Hold a bevel gear on the end of its shaft in the robot's wrist.

Everything is measured from the hub's end face. That face is the floor of a recess in the gear, 40 mm across and 4 deep. The gear's bore is 30 mm, and its keyway reaches 18.3 mm from the axis. The shaft ends 0.5 mm below the face and has an M8 thread in its middle; its shoulder backs the hub. Another gear turns 16.5 mm in front of the face, and neither the piece nor its screw head, 8 mm high, may touch it.

The teeth press the gear on to the shoulder, so the piece only has to keep it there. It turns at up to 1,750 rpm in grease. One goes into each of 300 robots a year.

The shaft stops 0.5 mm short of the hub's face, so a flat disc under an M8 screw clamps the hub and not the shaft.

The disc is 38 mm across. It fits the 40 mm recess with 1 mm to spare all round, bears on a ring 4 mm wide outside the bore, and covers the keyway's 18.3 mm so that the key cannot work out. The hole is 9 mm.

At 5 mm thick, with 8 mm of screw head on top, it stands 13 mm out of the 16.5 available. That leaves 3.5 mm to the other gear.

The teeth do not push against it, so mild steel will do. A flat round with one hole needs nothing more than laser cutting from sheet.

The model, in CadQuery:

```python
"""Bend end plate."""

import cadquery as cq

CLEAR = {8: 9}

END_PLATE_T = 5

result = cq.Workplane("XY").circle(38 / 2).circle(CLEAR[8] / 2).extrude(END_PLATE_T)
```
